- Carries the elbow joint of an assist suit's arm, below a housing that twists about the arm. Datum: elbow axis, measured up the arm.
- Elbow: a 12 mm axle is pressed in. The forearm runs on the outer side, against a 60 mm thrust washer. Its 6 mm pin, on a 20 mm radius, points straight down with the arm straight and sweeps 120° forward; it needs a hard stop 1° beyond each end.
- A block on the outer face at 45, 14 mm high, is held by one M5 screw and two 6 mm dowels 8 mm either side.
- The housing lies on the inner face: 44 wide, 90 long, middle at 121.9. It has six M4 threads on a 33 × 36 mm grid, and oil holes 18 mm either side of its middle.
- A guide fixed to the upper arm spans 174 to 198. At 35° of twist either way, its flank lies parallel to the arm, 22 mm off centre.
- Load: 250 N, 135 mm ahead and 49 mm inboard.
- 20 a year.

All interfaces lie on two parallel faces, so a flat plate does it: 7075, 8 mm thick, laser-cut, then reamed and tapped.

The row of holes at 45 mm is the weak place. The plate is 30 mm wide there and 13 mm of metal is left. The load's inboard offset gives 12 N m across the thickness, about 88 MPa. The forward offset gives 34 N m in the plane, about 44 MPa. 7075 has ample reserve.

The plate is a 60 mm disc round the axle and widens to 44 mm under the housing. An arc slot, 6.4 mm wide, stops the forearm's pin at both ends.

At the top, two horns reach up to 186 mm with inner edges 22 mm off centre. They overlap the guide by 12 mm, and its flanks land flat on them, so the plate itself stops the twist. Two M6 threads over the oil holes take plugs. A 38 × 14 mm window saves mass.

The model, in build123d:

```python
"""Elbow link."""

import math
from collections import namedtuple
from functools import cache
from build123d import *

LEFT, RIGHT = 1, -1
SIDES = {LEFT: "left", RIGHT: "right"}
RANGE = dict(swing=(-30, 45), abduction=(11, 81), shoulder=(-20, 110), twist=(-35, 35), elbow=(0, 120), hip=(-15, 110), spread=(0, 30), tilt=(-25, 25))
UPPER_ARM = 305
FLOAT = 0.1
DOWEL_UNDER = 0.02
CLEAR = {3: 3.4, 4: 4.5, 5: 5.5, 6: 6.6, 12: 12.5}
Drive = namedtuple("Drive", "fixed cap")  # thickness of the fixed link, diameter of the cap
ARM = Drive(fixed=8, cap=20)
AXLE_D = 12
SCREW_R = 20
JOINT_PIN = 6
JOINT_PIN_SEAT = JOINT_PIN - DOWEL_UNDER
OVERRUN = 1  # degrees from each end of an arm joint's range to its hard stop
THRUST_D = 60
STOP_X = 45
STOP_L = 14
STOP_DOWEL_Y = 8
BUSH_T = 1
SLOT_PLAY = 0.4
CLEVIS_Z = (104, 137)
HOUSING_W = 44
HOUSING_L = 90
HOUSING_GRID = (33, 36)
HOUSING_Z = CLEVIS_Z[1] + BUSH_T + FLOAT + HOUSING_L / 2  # its middle, below the shoulder
HORN_Y, HORN_W, HORN_L = 22, (10, 5), 19  # the twist stops: inner edge, width at root and tip, length
ELBOW_LINK_W = 30
ELBOW_SLOT = (38, 14)
OIL_HOLE = (18, 3)


def grid(across, along, columns=2, rows=2, at=(0, 0)):
    return [(at[0] + across * (i - (columns - 1) / 2), at[1] + along * (j - (rows - 1) / 2)) for j in range(rows) for i in range(columns)]


def cut_holes(d, *spots):
    with Locations(*spots):
        Circle(d / 2, mode=Mode.SUBTRACT)


def stop_slot(radius, start, end, pin):
    """The arc slot in which a stop pin runs from one angle to the other."""
    slack = math.degrees(SLOT_PLAY / 2 / radius)
    with BuildSketch() as slot:
        SlotArc(Edge.make_circle(radius, start_angle=start + slack, end_angle=end - slack), pin + SLOT_PLAY)
    return slot.sketch


def round_corners(sketch, radius):
    """Rounds every true corner of the sketch's outline."""
    edges = sketch.face().outer_wire().order_edges()
    sharp = [b @ 0 for a, b in zip(edges, edges[1:] + edges[:1]) if (a % 1).get_angle(b % 0) > 3]
    fillet([v for v in sketch.vertices() if any((Vector(v) - p).length < 1e-4 for p in sharp)], radius)


STOP_SCREW, STOP_DOWELS = (STOP_X, 0), [(STOP_X, s * STOP_DOWEL_Y) for s in SIDES]
NIPPLE_ANGLE = dict(shoulder=315, elbow=0, hip=90)  # where the pull wire's end is held in the moving link, which hangs toward 270
PIN_ANGLE = -90  # from the wire's end to the stop pin


def joint_slot(joint, turn=0):
    """The hard stops of an arm joint, in a fixed link that is turned so far from the hanging one."""
    pin, (low, high) = NIPPLE_ANGLE[joint] + PIN_ANGLE - turn, RANGE[joint]
    return stop_slot(SCREW_R, pin - high - OVERRUN, pin - low + OVERRUN, JOINT_PIN)


HOUSING_SCREWS, OIL_HOLES = grid(*HOUSING_GRID, rows=3), [(0, s * OIL_HOLE[0]) for s in SIDES]
HOUSING_UP = UPPER_ARM - HOUSING_Z


@cache
def make_elbow_link():
    """From the elbow up along +x to the twist housing; its two horns stand either side of the sheath guide."""
    low, high = HOUSING_UP - HOUSING_L / 2, HOUSING_UP + HOUSING_L / 2
    with BuildPart() as link:
        with BuildSketch() as outline:
            Circle(THRUST_D / 2)
            half = [(0, ELBOW_LINK_W / 2), (STOP_X + STOP_L / 2, ELBOW_LINK_W / 2), (low, HOUSING_W / 2), (high - HORN_L, HOUSING_W / 2)]
            half += [(high, HORN_Y + HORN_W[0]), (high + HORN_L, HORN_Y + HORN_W[1]), (high + HORN_L, HORN_Y), (high, HORN_Y)]
            Polygon(*[(x, -y) for x, y in half], *half[::-1], align=None)
            round_corners(outline, 2)
            cut_holes(AXLE_D, (0, 0))
            cut_holes(5, STOP_SCREW)  # M5
            cut_holes(JOINT_PIN_SEAT, *STOP_DOWELS)
            add(joint_slot("elbow", 90), mode=Mode.SUBTRACT)
            with Locations(((STOP_X + STOP_L / 2 + HOUSING_UP - HOUSING_GRID[1] / 2) / 2, 0)):
                SlotOverall(*ELBOW_SLOT, mode=Mode.SUBTRACT)
            cut_holes(CLEAR[4], *[(HOUSING_UP + y, x) for x, y in HOUSING_SCREWS])
            cut_holes(6, *[(HOUSING_UP + y, x) for x, y in OIL_HOLES])  # M6
        extrude(amount=ARM.fixed / 2, both=True)
    return link.part


result = make_elbow_link()
```
